- Guides the piston of an electric cylinder over 300 mm of stroke.
- Datum: lower end, z = 0, on a housing whose spigot is 82.45 dia. and 8 high. At z = 468 a gland's flange closes the top; its spigot, also 82.45, reaches 16 in.
- Piston: 81.5 dia., with a plastic wear ring sized for an 82.55 bore.
- Switches on the outside must sense a magnet in the piston.
- Six 8 mm tie rods on a 105 circle clamp the ends together, with at least the drive's peak of 8.1 kN.
- A 3 mm pin in the housing, at 180° and radius 43.3, stands 4 up and sets the angle.
- At 240° and z = 34 a grease gun must pass, with the piston down.
- Indoors; 480 a year.

The magnet rules out a plain steel wall, so the barrel is 6061-T6 tube, 88.9 x 3.175. That size has a nominal bore of 82.55, but a drawn tube can stray from it by more than the 0.054 of H8, and honing only takes metal away. So the tube is ordered with its bore 0.1 to 0.3 under size, and honed out to 82.55 H8 for the wear ring. The outside leaves 4 mm to the tie rods. It is anodised.

The thrust runs through the screw, not the barrel, which only has to stay clamped. The notched end, inside its chamfer, has about 580 mm², so 8.1 kN gives 14 MPa.

Both ends are faced square on the lathe to 468, and chamfered 1 mm inside to lead in the spigots and the wear ring.

A notch 4 wide and 5 deep in the lower end drops over the pin, with nearly 0.5 of play each side. That is close enough to line up the 13 mm grease hole at z = 34.

CAD program (CadQuery, mm):

```python
"""Barrel."""

import math
import cadquery as cq

YOKE_H = 56
FOOT_FLANGE_T = 20
PILLAR_L = 190
MOUNT_Z = YOKE_H + FOOT_FLANGE_T + PILLAR_L
MOUNT_H = 80
HOUSING_Z, HOUSING_H = MOUNT_Z + MOUNT_H, 46
BARREL_Z, BARREL_D, BARREL_WALL, BARREL_L = HOUSING_Z + HOUSING_H, 88.9, 3.175, 468
BARREL_BORE = BARREL_D - 2 * BARREL_WALL  # honed to H8
BARREL_NOTCH = (3.969, 3)
PISTON_Z = 413
SKIRT_H = 19
NUT_FLANGE_T = 12
NUT_Z = PISTON_Z + SKIRT_H - NUT_FLANGE_T
GREASE_D, GREASE_TURN = 13, 240  # with the piston down, the grease gun reaches the nipple of the screw's nut through this hole and one in the piston
GREASE_Z = NUT_Z + NUT_FLANGE_T / 2


def sin(degrees):
    return math.sin(math.radians(degrees))


def cos(degrees):
    return math.cos(math.radians(degrees))


barrel = (
    cq.Workplane("XZ")
    .polyline([
        (BARREL_BORE / 2 + 1, 0),
        (BARREL_D / 2, 0),
        (BARREL_D / 2, BARREL_L),
        (BARREL_BORE / 2 + 1, BARREL_L),
        (BARREL_BORE / 2, BARREL_L - 1),
        (BARREL_BORE / 2, 1),
    ])
    .close()
    .revolve(360, (0, 0), (0, 1))
)

grease_hole = (
    cq.Workplane(cq.Plane((0, 0, GREASE_Z - BARREL_Z), (0, 0, 1), (cos(GREASE_TURN), sin(GREASE_TURN), 0)))
    .circle(GREASE_D / 2)
    .extrude(BARREL_D)
)
notch = (
    cq.Workplane("YZ")
    .slot2D(2 * BARREL_NOTCH[1] + BARREL_NOTCH[0], BARREL_NOTCH[0], 90)
    .extrude(-BARREL_D)
)

result = barrel.cut(grease_hole).cut(notch)
```
